Please design the front of a server's card drawer. It covers a steel mesh wall, lets cooling air through and leaves the card ports open.

Datum: centreline, tub underside, tub front edge.
- Tub: inside ±213.8 mm, outside ±215; the panel above begins 177 up
- Rivet heads on the tub's inner sides: 1.3 high, 6.7 across, centred 21 mm behind, at 12, 52, 97, 133 and 166 up
- Mesh wall: 53 mm behind, with 3.1 mm holes at (−146.25, 13.5), (139.75, 13.5), (−107.25, 39.5), (152.75, 39.5) and (−16.25, 65.5)
- Card ledge, screws and tabs: from 39 mm behind
- Paired ports: centred at −160.5, −69.5, 21.5 and 112.5, each pair 34.3 wide, 60.6 to 162.6 up
- Single ports: at ±198.5, 14 wide, 17 to 119 up
- Sliding tag: 56 wide, 1.4 thick, centred at 181.5, its underside 2.4 up
- Steel tongue that carries the tag: 50 wide, centred under it, 1.2 to 2.4 up, reaching forward to the tub's front edge

The front edge of the tub stops the drawer through this part. Flame class V-0; 4,000 a year.

So many openings in one face call for injection moulding, in PC-ABS V0.

A 2 mm flange, 430 mm wide, meets the tub's front edge and stops the drawer. Behind it a sleeve with 1.6 mm sides and a 2 mm top enters the tub with 1.4 mm free on each side, but only 0.3 mm at the rivet heads. It ends 38 mm behind the edge, ahead of the card tabs. Sleeve and cells have 0.55° of draft.

The back plate has four windows of 45 × 104 mm for the paired ports and two of 21 × 103 mm for the single ones. The plate overlaps the lowest 0.9 mm of the paired openings and the top 1.5 mm of the single ones, where a card's bracket has no sockets. Around them stands a lattice of 11.4 mm cells at 13 mm pitch, 14 mm deep. The 168 open cells are about 73 % open at their narrow end.

Five posts of 6.4 mm reach back to the wall, with pilot holes for tapping screws. The cells in front of them are blind. All five lie in the lower 66 mm, so the upper edge relies on the sleeve's stiffness.

A tunnel in the sill, open below for the steel tongue, guides the tag.

The part in FreeCAD (millimetres):

```python
"""Bezel. y runs to the rear and z up from the tub's underside; the tub's front edge lies at y = -8."""

import math

import FreeCAD as App
import Part
from FreeCAD import Vector


def row(count, pitch, middle=0):
    return [middle + (i - (count - 1) / 2) * pitch for i in range(count)]


def grid(us, vs):
    return [(u, v) for u in us for v in vs]


T = 1.21
LOW_X = 215
FRONT_Y = -8
DECK_Z = 177
SLOT_Y = 45
PAIR_XS = row(4, 91, -24)
BEZEL_Y, CELL_Y, BEZEL_BACK, BEZEL_X, BEZEL_Z = -10, 16, 30, 210.8, (4.3, 168.2)
CELL, CELL_PITCH, CELL_CORNER = 11.4, 13, 0.6
CELL_XS, CELL_ZS = row(29, CELL_PITCH, 22.75), row(12, CELL_PITCH, 85)
CORNER_CELL_XS, CELL_COLUMNS = (-203, -190), (3, 10, 17, 24)
BLIND_CELLS = grid((0, 1, 5, 6, 12, 13, 19, 20, 23, 24), [0]) + [(4, 2), (24, 2), (25, 2), (10, 4), (11, 4)]
BEZEL_SCREWS = [(CELL_XS[i], CELL_ZS[k]) for i, k in ((1, 0), (23, 0), (4, 2), (24, 2), (11, 4))]
TAG_X = 181.5
TAG_W = 56
DRAFT = 0.55


def inset(start, end, draft=DRAFT):
    """How far a drafted side moves in from one y to another."""
    return abs(end - start) * math.tan(math.radians(draft))


def block(start, end, x0, x1, z0, z1, draft=0):
    """Block from one y to another, narrowing towards the end."""
    d = inset(start, end, draft)
    front, rear = (0, d) if start < end else (d, 0)
    return Part.makeWedge(
        x0 + front, min(start, end), z0 + front, z0 + rear, x0 + rear,
        x1 - front, max(start, end), z1 - front, z1 - rear, x1 - rear,
    )


def pin(start, end, radius, x, z):
    """Drafted round pin from one y to another, narrowing towards the end."""
    direction = Vector(0, 1 if end > start else -1, 0)
    return Part.makeCone(radius, radius - inset(start, end), abs(end - start), Vector(x, start, z), direction)


def pocket(x, z, width, height):
    """Pocket in the back plate, with rounded corners."""
    box = Part.makeBox(width, BEZEL_BACK - plate, height, Vector(x - width / 2, plate, z - height / 2))
    edges = [e for e in box.Edges if abs(e.tangentAt(e.FirstParameter).y) > 0.9]
    return box.makeFillet(2, edges)


def opening_outline(y, radius):
    """Outline of the opening at y, at a radius around its fixed corner centres."""
    x, z0, z1 = BEZEL_X - 2, low + 2, high - 2
    arcs = []
    for i, (u, v) in enumerate([(x, z1), (-x, z1), (-x, z0), (x, z0)]):
        angles = [math.radians(90 * i + turn) for turn in (0, 45, 90)]
        arcs.append([Vector(u + radius * math.cos(t), y, v + radius * math.sin(t)) for t in angles])
    edges = []
    for i, arc in enumerate(arcs):
        edges.append(Part.Arc(*arc).toShape())
        edges.append(Part.LineSegment(arc[2], arcs[(i + 1) % 4][0]).toShape())
    return Part.Wire(edges)


def cell_block(start, end, at):
    """Drafted cells at each (x, z)."""
    a, b = CELL / 2, CELL / 2 - CELL_CORNER
    c = (a + b) / math.sqrt(2)
    square = block(start, end, -a, a, -a, a, DRAFT)
    corners = block(start, end, -c, c, -c, c, DRAFT).rotated(Vector(0, 0, 0), Vector(0, 1, 0), 45)
    solid = square.common(corners).Solids[0]
    return Part.makeCompound([solid.translated(Vector(x, 0, z)) for x, z in at])


def cell_zones():
    """The fields of the bezel's lattice, as (from x, to x, from z, to z)."""
    rim, top, corner = CELL_PITCH - CELL / 2, CELL_ZS[-1] + CELL / 2 + 3, CELL_ZS[9] - CELL / 2 - 3
    return [
        (CELL_XS[0] - rim, CELL_XS[25] + rim, 3, CELL_ZS[3] + rim),
        (CELL_XS[25], BEZEL_X + 0.5, corner, top),
        (-BEZEL_X - 0.5, CORNER_CELL_XS[1] + rim, corner, top),
        *[(CELL_XS[i] - rim, CELL_XS[i + 1] + rim, 3, top) for i in CELL_COLUMNS],
    ]


(low, high), plate = BEZEL_Z, BEZEL_BACK - 1.8
lattice = (
    grid(range(26), range(4))
    + grid([i + k for i in CELL_COLUMNS for k in (0, 1)], range(4, 12))
    + grid(range(26, 29), range(9, 12))
)
cells = [(CELL_XS[i], CELL_ZS[k]) for i, k in lattice if (i, k) not in BLIND_CELLS] + grid(CORNER_CELL_XS, CELL_ZS[9:])

bezel = block(BEZEL_Y, FRONT_Y, -LOW_X, LOW_X, T, DECK_Z)
bezel = bezel.fuse(block(FRONT_Y, BEZEL_BACK, -BEZEL_X - 1.6, BEZEL_X + 1.6, T, high + 2, DRAFT))

opening = Part.makeLoft(
    [opening_outline(BEZEL_Y, 2), opening_outline(plate, 2 - inset(BEZEL_Y, plate))], True, True
)
bezel = bezel.cut(opening)

for zone in cell_zones():
    bezel = bezel.fuse(block(plate, CELL_Y, *zone, DRAFT)).removeSplitter()

bezel = bezel.fuse([pin(BEZEL_BACK, SLOT_Y, 6.4 / 2, x, z) for x, z in BEZEL_SCREWS])
bezel = bezel.cut([pin(SLOT_Y, BEZEL_BACK, 2.4 / 2, x, z) for x, z in BEZEL_SCREWS])

# cores out the sill
bezel = bezel.cut(
    block(BEZEL_BACK, CELL_Y + 2, CELL_XS[0] - CELL / 2, TAG_X - TAG_W / 2 - 2.5, 3.3, 6.1, DRAFT)
)

bezel = bezel.cut([pocket(x, z, 45, 104) for x, z in grid(PAIR_XS, [113.5])])
bezel = bezel.cut([pocket(x, z, 21, 103) for x, z in grid((-197, 198.5), [66])])

bezel = bezel.fuse(block(BEZEL_BACK, BEZEL_Y, TAG_X - TAG_W / 2 - 2, BEZEL_X + 0.8, 3, 6.4, DRAFT))
bezel = bezel.removeSplitter()
tag_x = (TAG_W + 1.4) / 2
bezel = bezel.cut(block(BEZEL_BACK, BEZEL_Y, TAG_X - tag_x, TAG_X + tag_x, T - 3.3, T + 3.3, DRAFT))

bezel = bezel.cut(cell_block(CELL_Y, plate, [(CELL_XS[i], CELL_ZS[k]) for i, k in BLIND_CELLS]))
bezel = bezel.cut(cell_block(CELL_Y, BEZEL_BACK, cells))

result = bezel.removeSplitter()
Part.show(result)
```
